- Output face of a 150 kg robot; users bolt their tools to it, often changing them.
- Datum: tool face; depths count back into the robot.
- Tool side: ISO 9409-1-125-6-M10, so six M10 on 125 mm, a 10 mm pin on that circle, an 80 mm recess and a 160 mm rim.
- Reducer: output face at depth 36, rim 100 mm, eight M10 on 60 mm, 8 mm dowel on 84 mm.
- Oil seal: runs on 110 mm, depth 17 to 25.
- The stationary hand starts at depth 16.
- A zero-setting pin drops into a V notch at depth 34.
- Load: 930 N m bending, 1,030 N m twist at peak.
- 300 a year.

Threads that see many tool changes and a running seal both call for steel, so this is 42CrMo4. Everything that must run true is round, so it is turned; holes and notch follow on the mill.

The 160 mm head is 15 mm thick, which leaves 1 mm to the stationary hand. Behind it a 110 mm neck carries the seal. Its rear edge has a 1.5 mm lead-in that slips under the seal's lip.

A 4 mm recess at the back centres the reducer's rim, and the dowel's slot only fixes the angle. The eight reducer screws sit in deep counterbores with 17 mm of steel under their heads. The heads end 1 mm below the floor of the 80 mm recess, so a tool's spigot can't touch them. At 1,030 N m each screw must hold 4.3 kN by friction.

The V notch lies behind the seal's track.

The six tool threads go right through the head, and nothing on the part stops a long screw. One that reaches more than 16 mm in strikes the stationary hand, then the seal, and can feel tight while the tool is still loose. So the flange's drawing and the robot's manual limit tool screws to 15 mm of reach from the tool face, which keeps their tips 1 mm off the hand.

The model, in build123d:

```python
"""Tool flange."""

from collections import namedtuple
from math import cos, radians, sin
from build123d import *

HAND_L = 210
PITCH = {3: 0.5, 4: 0.7, 5: 0.8, 6: 1, 8: 1.25, 10: 1.5, 12: 1.75, 16: 2, 20: 2.5, 24: 3}
CLEAR = {3: 3.4, 4: 4.5, 5: 5.5, 6: 6.6, 8: 9, 10: 11, 12: 13.5, 16: 17.5, 20: 22, 24: 25}
SLOT_PLAY = 3  # a dowel's slot is this much longer than wide
Holes = namedtuple("Holes", "plane points d depth kind sink fine", defaults=("drill", None, None))  # kind: drill, ream or tap, blind or through, or slot along X; sink: counterbore (d, depth); fine: pitch


def at_z(z, way=1, x=0, y=0):
    return Plane((x, y, z), (1, 0, 0), (0, 0, way))


def polar(r, angle):
    return r * cos(radians(angle)), r * sin(radians(angle))


def bolt_circle(d, count, start=0):
    return [polar(d / 2, start + 360 * k / count) for k in range(count)]


Reducer = namedtuple("Reducer", "flange_d body_d out_d back flange nose out case_bolts out_bolts dowels bore")
A6_GEAR = Reducer(150, 120, 100, 18, 18, 38, 46, (136, 12, 6), (60, 8, 10), (84, 1, 8), 36)
DOWEL_L = {8: 20, 10: 24, 12: 30}  # ISO 2338


def out_points(gear):
    return bolt_circle(*gear.out_bolts[:2], 180 / gear.out_bolts[1])


def output_dowel(gear):
    circle, count, d = gear.dowels
    return Holes(at_z(gear.out), bolt_circle(circle, count), d, DOWEL_L[d] / 2 + 1)


def dowel_slot(gear, plane):
    """The output's rim centres the link, so its dowel enters a radial slot and only clocks it."""
    return output_dowel(gear)._replace(plane=plane, kind="slot")


NOTCH_DEEP, NOTCH_ROOT, NOTCH_L = 1.5, 0.1, 5
A6_SEAL = (110, 130, 8)
A6_GEAR_X = 128
A6_GAUGE_X = 176
FLANGE_D, FLANGE_T, FLANGE_HEAD, FLANGE_RECESS, FLANGE_CIRCLE = 160, 40, 15, 80, 125
FLANGE_FLOOR = A6_GEAR_X + A6_GEAR.out - HAND_L
FLANGE_TAPS = Holes(at_z(0), bolt_circle(FLANGE_CIRCLE, 6, 30), 10, FLANGE_HEAD, "tap through")  # for the drawing and the manual: tool screws reach at most 15 mm in, as the stationary hand starts at 16
FLANGE_DOWEL = Holes(at_z(0), [(FLANGE_CIRCLE / 2, 0)], 10, 10, "ream")
FLANGE_HOLES = Holes(at_z(0), out_points(A6_GEAR), CLEAR[10], -FLANGE_FLOOR, sink=(17.5, 19))
A6_DOWEL = dowel_slot(A6_GEAR, at_z(FLANGE_FLOOR, -1))
A6_NOTCH = Plane((0, -A6_SEAL[0] / 2, A6_GAUGE_X - HAND_L), (0, 0, 1), (0, -1, 0))


def listed(features):
    return features if isinstance(features, list) else [features]


def spots(holes, lift=0):
    """Where the holes of one or several patterns lie, lifted along their axis."""
    return [h.plane.location * Pos(x, y, lift) for h in listed(holes) for x, y in h.points]


def outline(points):
    """A polygon; a third number rounds that corner."""
    area = sum(a[0] * b[1] - a[1] * b[0] for a, b in zip(points, [*points[1:], points[0]]))
    with BuildSketch() as sketch:
        Polygon(*[p[:2] for p in (points if area > 0 else points[::-1])], align=None)
        for x, y, radius in (p for p in points if len(p) > 2):
            fillet(sketch.vertices().sort_by_distance((x, y, 0))[0], radius)
    return sketch.sketch


def spin(profile, plane=Plane.XY, mode=Mode.ADD):
    """Revolves a half section (radius, height) about a plane's Z."""
    revolve(plane * (Plane.XZ * outline(profile)), Axis(plane.origin, plane.z_dir), mode=mode)


def pilot_hole(holes):
    """Diameter and full depth of the drill that goes ahead of a blind tap or reamer."""
    return (round(holes.d - (holes.fine or PITCH[holes.d]) + 0.01, 1), holes.depth + 2 * PITCH[holes.d]) if "tap" in holes.kind else (holes.d - 0.2 if holes.d < 13 else round(2 * holes.d - 0.8) / 2, holes.depth + 1)


def drill(*patterns):
    for holes in patterns:
        r, rim = holes.d / 2, holes.sink
        profile = [(0, 0), (rim[0] / 2, 0), (rim[0] / 2, -rim[1]), (r, -rim[1])] if rim else [(0, 0), (r, 0)]
        profile += [(r, -holes.depth)]
        if holes.kind in ("tap", "ream"):
            core, deep = pilot_hole(holes)
            profile += [(core / 2, -holes.depth), (core / 2, -deep), (0, -deep - 0.3 * core)]
        else:
            profile += [(0, -holes.depth)]
        with BuildPart(mode=Mode.PRIVATE) as cutter:
            if holes.kind == "slot":
                with BuildSketch():
                    SlotOverall(holes.d + SLOT_PLAY, holes.d)
                extrude(amount=-holes.depth)
            else:
                spin(profile)
        with Locations(*spots(holes)):
            add(cutter.part, mode=Mode.SUBTRACT)


def stepped(start, outside, inside=(), edge=0.5, noses=(0, 0), last=-1):
    """Half section of a turned piece from steps (diameter, end), with its outer corners chamfered; noses are longer lead-ins at its start and at the end of its last step."""
    def side(steps):
        return [(d / 2, z) for (d, end), begin in zip(steps, [start] + [s[1] for s in steps]) for z in (begin, end)]
    points, profile = side(outside) + side(inside or [(0, outside[-1][1])])[::-1], []
    longer = dict(zip((points[0], side(outside)[2 * last + 1]), noses))
    for before, here, after in zip(points[-1:] + points, points, points[1:] + points[:1]):
        back, on = Vector(before) - Vector(here), Vector(after) - Vector(here)
        if here[0] and on.cross(back).Z > 0 and min(back.length, on.length) > 1.5 * edge:
            profile += [tuple(Vector(here) + way.normalized() * (longer.get(here) or edge))[:2] for way in (back, on)]
        else:
            profile += [here]
    return profile


def notch(plane, length=NOTCH_L):
    """A 90 degree V along a plane's X, with the cutter's cone at both ends."""
    with BuildSketch() as root:
        SlotCenterToCenter(length, NOTCH_ROOT)
    with BuildSketch() as rim:
        SlotCenterToCenter(length, NOTCH_ROOT + 2 * NOTCH_DEEP + 2)
    loft([plane.offset(-NOTCH_DEEP) * root.sketch, plane.offset(1) * rim.sketch], ruled=True, mode=Mode.SUBTRACT)


TOOL_FLANGE = stepped(-FLANGE_T, [(A6_SEAL[0], -FLANGE_HEAD), (FLANGE_D, 0)], [(A6_GEAR.out_d, FLANGE_FLOOR), (36, -8), (FLANGE_RECESS, 0)], noses=(1.5, 0))

with BuildPart() as flange:
    spin(TOOL_FLANGE)
    drill(FLANGE_HOLES, FLANGE_TAPS, FLANGE_DOWEL, A6_DOWEL)
    notch(A6_NOTCH)

result = flange.part
```
